Hold a depth camera on the front of a truck's sensor tower, looking ahead. The camera weighs 80 g. It is 70 wide, 25 high and 24 deep, and has two M4 threads in its underside, 44 apart, on its middle line.

Measure from the tower's front face and the camera's underside. The camera's middle must be 19 mm in front of the face. Its lead comes out of the tower through a grommet right behind it, 12.5 up, and that spot must stay open. The tower's wall is upright 3 mm steel, flat for 100 mm across. Below the camera 50 mm are free.

People grab at such things when they push a truck: allow for 200 N downward on the camera's front edge. The aim is calibrated once and should survive that. One per truck, 300 a year.

The lead needs the wall behind the camera, so the bracket reaches down from it, not up. It is an angle: a shelf under the camera, and a leg of 30 mm against the tower below the shelf.

The shelf is 30 deep, which puts 11 mm of metal in front of the camera's screws. At 62 wide the bracket hides behind the 70 mm camera.

A 200 N grab acts 31 mm from the wall, 29.5 from the middle of the leg. The leg is weakest across its two screw holes: 5,900 N mm on (62 - 11) x 3² / 6 = 77 mm³, or 77 MPa. So 3 mm S235 springs back, and the aim is kept.

It is laser-cut and bent once, with an inside radius of 3, then powder-coated. Two 4.5 holes take the camera's screws from below. Two 5.5 holes, 40 apart and 20 below the shelf's top, take M5 screws into the tower, low enough for a driver to pass under the shelf.

CAD program (CadQuery, mm):

```python
"""Camera bracket."""

import cadquery as cq

BRACKET_T = 3

DEPTH_HOLES = [(22, 0), (-22, 0)]
BRACKET_HOLES = [(20, -20), (-20, -20)]
DEPTH_AHEAD = 19

LENGTH = DEPTH_AHEAD + 11
BEND = 2 * BRACKET_T  # outside radius, around an inside radius of BRACKET_T

# The section of the bent sheet
part = (
    cq.Workplane("YZ")
    .moveTo(0, -30)
    .lineTo(0, -BEND)
    .tangentArcPoint((-BEND, 0), relative=False)
    .lineTo(-LENGTH, 0)
    .lineTo(-LENGTH, -BRACKET_T)
    .lineTo(-BEND, -BRACKET_T)
    .tangentArcPoint((-BRACKET_T, -BEND), relative=False)
    .lineTo(-BRACKET_T, -30)
    .close()
    .extrude(31, both=True)
)

part = (
    part.copyWorkplane(cq.Workplane("XY", origin=(0, -DEPTH_AHEAD, 0)))
    .pushPoints(DEPTH_HOLES)
    .circle(4.5 / 2)
    .cutBlind(-5)
)

part = (
    part.copyWorkplane(cq.Workplane("XZ"))
    .pushPoints(BRACKET_HOLES)
    .circle(5.5 / 2)
    .cutBlind(5)
)

result = part
```
